Fitters change a home battery's fuse through a window in its steel side. This part keeps their spanner off the steel, and dropped nuts out of the cabinet.

- Datum: window centre on the back of its frame; x across, y up, depth inward.
- Frame: 2 mm steel, 112 x 62 mm. Window 88 x 38 mm, less a lug of 8.5 mm radius round each hatch screw.
- Hatch screws at (±38, 17.5) and (±41, -17.5), in closed nuts 6.3 mm wide that reach 6.5 mm deep.
- Fuse nuts: M8 at (±25.4, 0), turned with a socket 20 mm wide. The fuse (68.8 x 16, body 22 mm) must pass.
- Fuse blades start 19.5 mm deep, the live bars 21.5 mm. The bars' screws at (±25.4, 17) have live heads 5.5 mm wide, which start 19.1 mm deep.
- A catching ledge lies below, its top at y = -20, from 7.5 mm deep.
- 57.6 V; air up to about 83 °C, an estimate to be tested.
- Yearly need: 10,000.

A spanner between a fuse nut and the window's edge would make the cabinet live, so the whole passage is lined with insulation. PC V0 is tough, flame retardant and still stiff at 83 °C. At 10,000 a year it is injection moulded.

A collar 2 mm long covers the window's cut edge. Behind the frame the sleeve goes on to a depth of 18.5 mm, 0.6 mm short of the bars' screw heads, 1 mm short of the fuse blades and 3 mm short of the bars. Below, it ends over the ledge that catches nuts.

The wall is 1.4 mm at the flange and thins to about 1 mm at the tip through its draft. The passage is 84.8 x 34.8 mm at its narrowest and follows the lugs. It leaves 11 mm round each fuse nut's centre, enough for the 20 mm socket.

The flange, 98 x 48 mm, is bonded to the frame's back. Its four 7.1 mm holes clear the hatch nuts by 0.4 mm.

The part in build123d (millimetres):

```python
"""Hatch sleeve. Lines the hatch's window down to the bars, so that a tool on a fuse nut meets no steel and nothing falls into the cabinet.
Its flange is bonded behind the frame, on z = 0."""

from build123d import *

CLINCH_BODY = {3: 6.3, 4: 7.9, 5: 8.7, 6: 11}
DRAFT, RIB_DRAFT, ROOT_R = 1, 0.6, 0.6
HEAVY_SHEET = 2
HATCH_W = 98
HATCH_H = 48
HATCH_R = 3
HATCH_SCREWS = [(-38, 17.5), (38, 17.5), (-41, -17.5), (41, -17.5)]
HATCH_WINDOW = (88, 38)
HATCH_LUG = 8.5
SLEEVE_WALL, SLEEVE_PLAY, SLEEVE_L = 1.4, 0.2, 18.5


def roots(part, z, way=1):
    """The edges at which ribs and bosses rise from a moulding's floor."""
    floor = max(part.faces().filter_by(Axis.Z).filter_by_position(Axis.Z, z - 0.01, z + 0.01), key=lambda face: face.area)
    rising = {edge for face in part.faces() if way * (face.center(CenterOf.BOUNDING_BOX).Z - z) > 0.5 for edge in face.edges()}
    return [edge for wire in floor.inner_wires() if all(edge in rising for edge in wire.edges()) for edge in wire.edges()]


def hatch_window(inset=0):
    """The frame's window, set in all round by the inset, with a lug round each screw."""
    with BuildSketch() as window:
        Rectangle(*(size - 2 * inset for size in HATCH_WINDOW))
        with Locations(*HATCH_SCREWS):
            Circle(HATCH_LUG + inset, mode=Mode.SUBTRACT)
        fillet(window.vertices(), HATCH_R + 1 - inset)
    return window.sketch


with BuildPart() as sleeve:
    with BuildSketch():
        RectangleRounded(HATCH_W, HATCH_H, HATCH_R)
    extrude(amount=SLEEVE_WALL)
    extrude(hatch_window(SLEEVE_PLAY), -HEAVY_SHEET, taper=DRAFT)
    with BuildSketch(Plane.XY.offset(SLEEVE_WALL)):
        add(hatch_window(SLEEVE_PLAY))
    extrude(amount=SLEEVE_L - SLEEVE_WALL, taper=RIB_DRAFT)
    fillet(roots(sleeve.part, SLEEVE_WALL), ROOT_R)
    for depth in (SLEEVE_L, -SLEEVE_WALL - HEAVY_SHEET):
        extrude(Pos(0, 0, SLEEVE_WALL) * hatch_window(SLEEVE_PLAY + SLEEVE_WALL), depth, taper=-RIB_DRAFT, mode=Mode.SUBTRACT)
    with Locations(*HATCH_SCREWS):
        Hole(CLINCH_BODY[3] / 2 + 0.4)

result = sleeve.part
```
